A driver board sits right behind a stepper that runs hot. This part separates the two and carries the board. The datum is the motor's rear face on its axis; x points to the plugs, z up.
- The motor's face has a 10 mm centre hole; the 5 mm shaft turns in it. An 8.5 mm magnet cup, from 3 mm behind the datum, goes on the shaft after this part.
- The driver's housing, at this end 41.4 mm square outside with its corners on a 52.9 mm circle, clamps the part at its rim and starts 1 mm behind the datum. Its inner corners there lie on a 49.3 mm circle and need locating.
- The board's near face is at 13.8 mm; it is 1.6 thick. Screws go at (3.5, 15) and (-14.5, -15), 1.7 mm locating holes at (3.5, -15) and (-14.5, 15).
- Case screws, M2, pass at (9.5, ±17.8) and (-17.8, ±9.5).
- A 2.5 x 10.2 mm pin header passes at x = -14.5.
- Plugs are pushed in along x by hand, about 30 N.
- Up to about 90 °C, beside 24 V electronics; 2,000 a year.

Plate, posts and pegs in one insulating piece call for moulding. PBT with 30% glass stays stiff at 90 °C, and the V0 grade resists flame beside the electronics.

The plate is 1 mm thick, the gap it has to fill. A 9.9 mm spigot, 1.2 high, centres it in the motor's hole, with a 7.5 mm bore clear of the shaft. Four small pegs on the diagonals locate the housing's corners.

The posts are 12.8 mm high. Two are 4.4 mm across and take self-cutting screws in 1.7 mm pilot holes. From the plate's side a wider core meets each pilot, so the post does not become a thick lump. The other two end in 1.6 mm pegs for the board's holes.

The push on the plugs would bend the posts along x. A rib 1 mm thick and 6 high therefore joins each screw post to a peg post in that direction. Radii of 0.8 and 0.5 mm soften the ribs' ends and roots.

The part in CadQuery (millimetres):

```python
"""Heat barrier. A plate between the motor's rear bell and the driver's housing; its posts carry the driver board.
Here y is up and z points to the motor: the plate meets the motor's rear face at z = 0, and the posts run toward -z."""

import math
import cadquery as cq

CLEAR = {2: 2.4, 2.5: 2.9, 3: 3.4, 4: 4.5, 5: 5.5}  # clearance holes
LEAD_IN = 0.3  # chamfer at the mouth of seats and bores
BASE_L = 203
PLATE_T = 8
MOTOR_Y = BASE_L + PLATE_T
FRAME = 42
BELL_CORNER = 53.5
FRONT_T = 8
STACK_L = 22
REAR_T = 7.5
STACK_Y = MOTOR_Y + FRONT_T
REAR_Y = STACK_Y + STACK_L
BELL_HOLE = 10
HEADER_X = -14.5
HEADER_SLOT = (3.4, 11.2)
BARRIER_Y, BARRIER_T = REAR_Y + REAR_T, 1
HOUSING_L = 13.5
CASE_WALL = 1.5
SEAM_Y = BARRIER_Y + BARRIER_T + HOUSING_L
CASE_SCREWS = [(9.5, 17.8), (9.5, -17.8), (-17.8, 9.5), (-17.8, -9.5)]
HOUSING_LEAN = 0.6
BOARD_T = 1.6
BOARD_Y = SEAM_Y - 0.7  # its face toward the motor
SCREW_POSTS, PEG_POSTS = [(3.5, 15), (-14.5, -15)], [(3.5, -15), (-14.5, 15)]
POST_D = 4.4
POST_PILOT = 1.7
PEG_POST_D = 2.6
PEG_D = 1.6
POST_PILOT_L, RIB_T, RIB_H = 6, 1, 6
RIB_BLEND, ROOT_R = 0.8, 0.5  # ribs into posts, and both into the plate
POST_H = BOARD_Y - BARRIER_Y - BARRIER_T


def turned(corners):
    """A solid of revolution about z, from corners (r, z)."""
    return cq.Workplane("XZ").polyline(corners).close().revolve(360, (0, 0, 0), (0, 1, 0)).val()


def placed(shape, places, z):
    """Copies of a shape at places (x, y), all at height z."""
    return cq.Workplane("XY", origin=(0, 0, z)).pushPoints(places).eachpoint(lambda loc: shape.moved(loc), True)


def on_track(angle, radius):
    return radius * math.cos(math.radians(angle)), radius * math.sin(math.radians(angle))


HOUSING_PEGS = [on_track(a, BELL_CORNER / 2 - CASE_WALL - HOUSING_LEAN - 0.9) for a in (45, 135, 225, 315)]


def post_bore():
    """Pilot hole for the screw, and the core that meets it from the plate's side."""
    end = POST_H + BARRIER_T
    return turned([(0, 0), (POST_PILOT / 2 + LEAD_IN, 0), (POST_PILOT / 2 + 0.03, LEAD_IN), (POST_PILOT / 2 - 0.03, POST_PILOT_L), (1.1, POST_PILOT_L), (1.25, end), (0, end)])


cone = lambda height, degrees=0.5: height * math.tan(math.radians(degrees))
top = -BARRIER_T - POST_H

barrier = (
    cq.Workplane("XY")
    .rect(FRAME - 0.8, FRAME - 0.8)
    .extrude(-BARRIER_T)
    .intersect(cq.Workplane("XY").circle((BELL_CORNER - 0.8) / 2).extrude(-BARRIER_T))
)
for places, d in ((SCREW_POSTS, POST_D), (PEG_POSTS, PEG_POST_D)):
    post = cq.Solid.makeCone(d / 2, d / 2 + cone(POST_H, 0.7), POST_H)
    barrier = barrier.union(placed(post, places, top))

# ribs from post to post take the push on the plugs
for (x, y), (peg_x, _) in zip(SCREW_POSTS, reversed(PEG_POSTS)):
    rib = (
        cq.Workplane("XY", origin=((x + peg_x) / 2, y, -BARRIER_T))
        .workplane(invert=True)
        .rect(abs(x - peg_x), RIB_T)
        .extrude(RIB_H, taper=0.5)
    )
    barrier = barrier.union(rib)
barrier = barrier.edges().filter(lambda e: abs(e.Center().z + BARRIER_T + RIB_H / 2) < 0.1).fillet(RIB_BLEND)
floor = barrier.faces("|Z").faces(">Z[-2]").val()
barrier = barrier.newObject([e for wire in floor.innerWires() for e in wire.Edges()]).fillet(ROOT_R)

# spigot in the bell's centre hole
spigot = cq.Workplane("XY").circle((BELL_HOLE - 0.1) / 2).extrude(1.2).faces(">Z").chamfer(LEAD_IN)
barrier = barrier.union(spigot)

housing_peg = cq.Solid.makeCone(0.7, 0.8, 1.5)
barrier = barrier.union(placed(housing_peg, HOUSING_PEGS, -BARRIER_T - 1.5))
board_peg = turned([(0, 0), (0, -BOARD_T - 0.4), (PEG_D / 2 - LEAD_IN, -BOARD_T - 0.4), (PEG_D / 2, -BOARD_T), (PEG_D / 2, 0)])
barrier = barrier.union(placed(board_peg, PEG_POSTS, top))

barrier = barrier.cut(placed(post_bore(), SCREW_POSTS, top))
barrier = barrier.cut(cq.Workplane("XY").circle((BELL_HOLE - 2.5) / 2).extrude(5, both=True))
barrier = barrier.cut(cq.Workplane("XY").pushPoints(CASE_SCREWS).circle(CLEAR[2] / 2).extrude(-BARRIER_T))
header_slot = cq.Workplane("XY").center(HEADER_X, 0).rect(*HEADER_SLOT).extrude(-BARRIER_T).edges("|Z").fillet(0.6)
barrier = barrier.cut(header_slot)

result = barrier
```
